This shaft carries a sweeping brush, 310 mm long, at 900 rpm in damp dust. From the brush's middle, two 6201 bearings (12 × 32 × 10 mm) have their inner faces at ±148 mm; on one side a pulley with a 12 mm bore and an M4 set screw sits from 167 to 179 mm, and a belt guard begins at 180 mm. The brush is two half shells with a 15 mm bore, each held by M5 screws at ±110 mm from its own side, and it must come off without pulling the bearings. The belt brings up to 1.6 N m and pulls sideways with about 100 N. One per machine, 500 machines a year.

Damp dust would rust plain steel under the brush, so the shaft is stainless 303, which also turns and taps well. It keeps 15 mm between the bearings, where the half shells clamp on, and steps down to 12 mm at ±148 mm. Those shoulders locate the bearings.

The journals are 12.01 mm for a light press fit. Beyond the bearing the driven end drops to 11.98 mm, so the pulley slides on; it stops at 179 mm, 1 mm short of the guard. A flat 1 mm deep takes the set screw. The belt's 100 N act 20 mm outside the bearing's middle: 2,000 / 170 = 12 MPa in bending, so 12 mm is ample. Two M5 holes run right across at ±110 mm, and each takes a screw from either side, so two hold each half shell.

The model, in CadQuery:

```python
"""Roller shaft."""

import cadquery as cq

SIDES = (-1, 1)
ROLLER_SCREW_Y = 110
DECK_Y = 162
BEARING, ROLLER_SHAFT_D = (12, 32, 10), 15  # 6201-2RS
HOUSING_L = 15
JOURNAL_Y = DECK_Y - HOUSING_L + 1
PULLEY_Y = 167
PULLEY_W = 12

r, journal, seat = ROLLER_SHAFT_D / 2, BEARING[0] / 2 + 0.005, BEARING[0] / 2 - 0.01  # m5 under the bearings; the pulley slides on
end, driven = JOURNAL_Y + BEARING[2], PULLEY_Y + PULLEY_W

shaft = (
    cq.Workplane("XZ")
    .polyline([
        (0, -end), (journal - 0.5, -end), (journal, 0.5 - end), (journal, -JOURNAL_Y),
        (r, -JOURNAL_Y), (r, JOURNAL_Y), (journal, JOURNAL_Y), (journal, end),
        (seat, end + 1), (seat, driven - 0.5), (seat - 0.5, driven), (0, driven),
    ])
    .close()
    .revolve(360, (0, 0, 0), (0, 1, 0))
)

# flat for the set screw
flat = (
    cq.Workplane("XY", origin=(BEARING[0] / 2, 0, PULLEY_Y))
    .box(2, ROLLER_SHAFT_D, PULLEY_W, centered=(True, True, False))
)

screw_holes = (
    cq.Workplane("YZ")
    .pushPoints([(0, side * ROLLER_SCREW_Y) for side in SIDES])
    .circle(5 / 2)
    .extrude(ROLLER_SHAFT_D, both=True)
)

result = shaft.cut(flat).cut(screw_holes)
```
